Four foam discs, 22 mm across and 2.5 mm thick, lie stacked in a toy robot's arm, and a child reloads them through a window at the front. The part closes that window and comes off by hand without tools. Heights are from the floor under the discs. The magazine's front face is 34.8 mm wide and 14.8 high; the window is 23.6 mm wide and 11.4 high. Discs leave below, under a lip whose top is at 4.7. The stack's centre is 11 mm behind the front face. Beside it a way 27.5 mm wide at the floor and 26.6 at its top is clear up to 8.7 high, and back to 10.3 mm behind the front, where guides for the discs begin. Two ribs stand in it, their rear faces 7.4 mm behind the front and their edges 12.8 mm from the middle. 100,000 a year.

A snap that children work daily calls for a tough plastic: blue polycarbonate, injection moulded in one piece.

The cap is 33.6 mm wide and 2.4 mm thick at its foot, follows the magazine's outline, and starts 4.8 mm high, 0.1 mm above the lip. Two arms, 1.1 mm thick, reach back beside the discs with 0.55 mm to spare and snap behind the ribs. The cap is solid, and at 4 mm it would sink or hold voids.

Each barb has to bend inward by 0.4 mm over a length of 8 mm. The strain is 1.5 x 1.1 x 0.4 / 8² = 1 %, which polycarbonate stands many times, but not at a sharp corner, which multiplies the strain and starts cracks. So each arm's root has a radius of 0.5 mm on both sides; the way has room for it. The barbs' backs slope at 45°, so a straight pull, by estimate 8 N, frees them.

For that pull the cap has an ear at each side, 2.25 mm thick and from 4.8 to 12 mm high, that reaches 19.4 mm from the middle. It stands 2 mm out past the magazine, and finger and thumb can pull from behind. A tab that stands about 1 mm out of the front face would give no hold. Its flanks would run along the pull and be too shallow to pinch, and what rose above the magazine's roof, 1.4 mm, would lie some 9 mm above the arms, where a push tips the cap instead. It would also make the cap 3.6 mm through.

CAD program (build123d, mm):

```python
"""Magazine lid. Its two arms pass beside the discs and snap behind ribs of the magazine, at 1 % of strain; a pull of 8 N frees their 45 degree backs.
The floor under the discs is at Z 20, and the magazine's front face at X 88; X points out of the window."""

import math
from bisect import bisect
from itertools import accumulate
from build123d import *

DRAFT = 1.5
SKIRT = 3  # how far a form runs on past the parting before it is trimmed
DISC_DECK = 20
MAGAZINE = [(46, 6, 26, 2.2), (50, 12, 30.4, 2.4), (58, 16, 33.4, 2.8), (70, 17.2, 34.6, 3.2), (88, 17.4, 34.8, 3.2)]  # half width, top, fullness
SLOT_H = 3
LID_ARM, LID_ARM_TOP, LID_CATCH, LID_BARB = (11.55, 12.65), 28.5, 80.6, 0.55  # faces and top of the lid's snap arms, their catches
SUB = Mode.SUBTRACT


def tan(angle):
    return math.tan(math.radians(angle))


def polar(radius, angle, centre=(0, 0)):
    return centre[0] + radius * math.cos(math.radians(angle)), centre[1] + radius * math.sin(math.radians(angle))


def rect(x0, x1, y0, y1, r=0):
    return [(x0, y0, r), (x1, y0, r), (x1, y1, r), (x0, y1, r)]


def outline(corners, z, inset=0.0, smooth=False):
    """A closed wire at height z, moved in by inset: corners (x, y, radius), or a spline's control points."""
    points = [Vector(c[0], c[1], z) for c in corners]
    count = len(points)
    turn = math.copysign(1, sum(points[k - 1].cross(p).Z for k, p in enumerate(points)))
    ways = [(p - points[k - 1]).normalized() for k, p in enumerate(points)]
    pairs = [(ways[k], ways[(k + 1) % count]) for k in range(count)]
    points = [p + Vector(0, 0, turn).cross(a + b) * (inset / (1 + a.dot(b))) for p, (a, b) in zip(points, pairs)]
    if smooth:
        ring, half = points * 2, count // 2
        knots = [0] * 3 + list(range(half + 1)) + [half] * 3
        clamped = lambda a, b, c: [(a + b * 4 + c) / 6, (b * 2 + c) / 3]
        return Wire([Edge.make_bspline([*clamped(ring[k - 1], ring[k], ring[k + 1]), *ring[k + 1:k + half], *clamped(ring[k + half + 1], ring[k + half], ring[k + half - 1])[::-1]], knots, 3) for k in (0, half)])
    ends, edges = [], []
    for k, (corner, p, (a, b)) in enumerate(zip(corners, points, pairs)):
        if len(corner) < 3 or not corner[2]:
            ends.append((p, p))
            continue
        radius = max(corner[2] - inset * math.copysign(1, turn * a.cross(b).Z), 0.2)
        room = 0.49 * min((p - points[k - 1]).length, (points[(k + 1) % count] - p).length)
        back = min(radius * tan(a.get_angle(b) / 2), room)
        ends.append((p - a * back, p + b * back))
    for k, (start, end) in enumerate(ends):
        edges.append(Edge.make_line(ends[k - 1][1], start))
        if start is not end:
            edges.append(Edge.make_tangent_arc(start, ways[k], end))
    return Wire(edges)


def layers(corners, levels, smooth=False, ruled=True):
    """A loft through one outline at levels (z, inset)."""
    return Solid.make_loft([outline(corners, z, inset, smooth) for z, inset in levels], ruled)


def block(corners, top, base=0.0, inset=0.0, bevel=0.0, draft=DRAFT, skirt=SKIRT, smooth=False):
    """A drafted block that has its outline at base, narrows toward top, and runs on by skirt below base."""
    way = math.copysign(1, top - base)
    high, bevel = abs(top - base) - inset, max(bevel - 0.6 * inset, 0.2) * bool(bevel)
    levels = [(-skirt, 0), (high - bevel, 0), (high, bevel)] if bevel else [(-skirt, 0), (high, 0)]
    return layers(corners, [(base + way * h, inset + h * tan(draft) + more) for h, more in levels], smooth)


def slab(x0, x1, y0, y1, z0, z1):
    return Solid.make_box(x1 - x0, y1 - y0, z1 - z0, Plane((x0, y0, z0)))


def below(z=0.0):
    return slab(-400, 400, -400, 400, z - 100, z)


def through(rows):
    """The values of rows at any x, on curves that pass through them and never overshoot."""
    xs = [r[0] for r in rows]
    rates = [[(v - u) / (b[0] - a[0]) for u, v in zip(a, b)] for a, b in zip(rows, rows[1:])]
    slopes = [rates[0], *([2 * p * q / (p + q) if p * q > 0 else 0 for p, q in zip(a, b)] for a, b in zip(rates, rates[1:])), rates[-1]]

    def at(x):
        x = min(max(x, xs[0]), xs[-1])
        k = min(bisect(xs, x), len(xs) - 1) - 1
        h = xs[k + 1] - xs[k]
        t = (x - xs[k]) / h
        return [(1 + 2 * t) * (1 - t) ** 2 * a + t * (1 - t) ** 2 * h * p + t * t * (3 - 2 * t) * b + t * t * (t - 1) * h * q for a, b, p, q in zip(rows[k], rows[k + 1], slopes[k], slopes[k + 1])]
    return at


def quarter(n):
    """Control points of a quarter section from its side to its crown. n: 2 an ellipse, 3 full, 6 nearly square."""
    raw = [[v ** (2 / n) for v in polar(1, angle)] for angle in (11, 34, 56, 79)]
    return [(a / raw[0][0], b / raw[-1][1]) for a, b in raw]


def hull(rows, inset=0.0, floor=-SKIRT, count=10, whole=False):
    """Half of a flowing body along X, drafted down to floor (or both halves, if whole), and moved in by inset.
    Rows: (x, y0, y1, top, n at y0, n at y1, height of the widest line)."""
    at = through([(*r[:5], r[5] if len(r) > 5 else r[4], r[6] if len(r) > 6 else 0) for r in rows])
    first, last, pick = rows[0][0] + inset, rows[-1][0] - inset, min if inset > 0 else max

    def moved(x):
        ring = [(at(x + inset * math.sin(k * math.pi / 24)), inset * math.cos(k * math.pi / 24)) for k in range(-12, 13)]
        return x, -pick(-r[1] - d for r, d in ring), pick(r[2] - d for r, d in ring), pick(r[3] - d for r, d in ring), *at(x)[4:]
    fine = [moved(first + (last - first) * k / 120) for k in range(121)]
    run = [0, *accumulate(math.hypot(b[0] - a[0], max(abs(v - u) for u, v in zip(a[1:4], b[1:4]))) for a, b in zip(fine, fine[1:]))]
    spread, sections = through([(s, r[0]) for s, r in zip(run, fine)]), []
    for k in range(count):
        x, y0, y1, top, n0, n1, base = moved(spread(run[-1] * k / (count - 1))[1])
        middle, half, high = (y0 + y1) / 2, (y1 - y0) / 2, top - base
        lean = min(tan(DRAFT), 0.3 * half / high)
        side = lambda n: [(1, 0 if whole else floor - base), (1, 0.08 * high if whole else (floor - base) / 4), *((a, b * high) for a, b in quarter(n))]
        points = [(-a, h) for a, h in side(n0)] + side(n1)[::-1]
        tilt = 0 if whole else tan(DRAFT) * math.cos(math.pi * k / (count - 1)) ** 3
        points = [Vector(x + tilt * h, middle + a * (half - lean * h), base + h) for a, h in points]
        crown = Edge.make_bspline(points, [0] * 3 + list(range(10)) + [9] * 3, 3)
        sections.append(Wire([crown, crown.mirror(Plane.XY) if whole else Edge.make_line(points[-1], points[0])]))
    return Solid.make_loft(sections)


end, (inside, outside), low = MAGAZINE[-1][0], LID_ARM, DISC_DECK + SLOT_H + 1.8
crest, tip = LID_CATCH - LID_BARB, LID_CATCH - 2.4
root, flare = end + 0.2, 1.2  # each arm meets the cap's rear face in a radius of 0.5 on both sides
arm = [(end + 1, inside - flare), (root, inside - flare), (root, inside, 0.5), (tip, inside), (tip, outside - 0.1), (crest - 0.1, outside + LID_BARB), (crest, outside + LID_BARB), (LID_CATCH, outside),
       (root, outside, 0.5), (root, outside + flare), (end + 1, outside + flare)]
with BuildPart() as lid:
    add(hull([(x, -17.2, 17.2, top, 3.2, 3.2, DISC_DECK) for x, top in ((end + 0.1, 35.4), (end + 1.3, 35.8), (end + 2.75, 35.2))], 0, DISC_DECK - 1))
    add(below(low), mode=SUB)
    add([block([(x, side * y, *radius) for x, y, *radius in arm], LID_ARM_TOP, low, draft=0.5, skirt=0) for side in (-1, 1)])
    add([block(rect(end + 0.3, end + 2.55, side * 12, side * 19.4, 0.5), DISC_DECK + 12, low, skirt=0) for side in (-1, 1)])  # ears, which finger and thumb pull from behind

result = lid.part
```
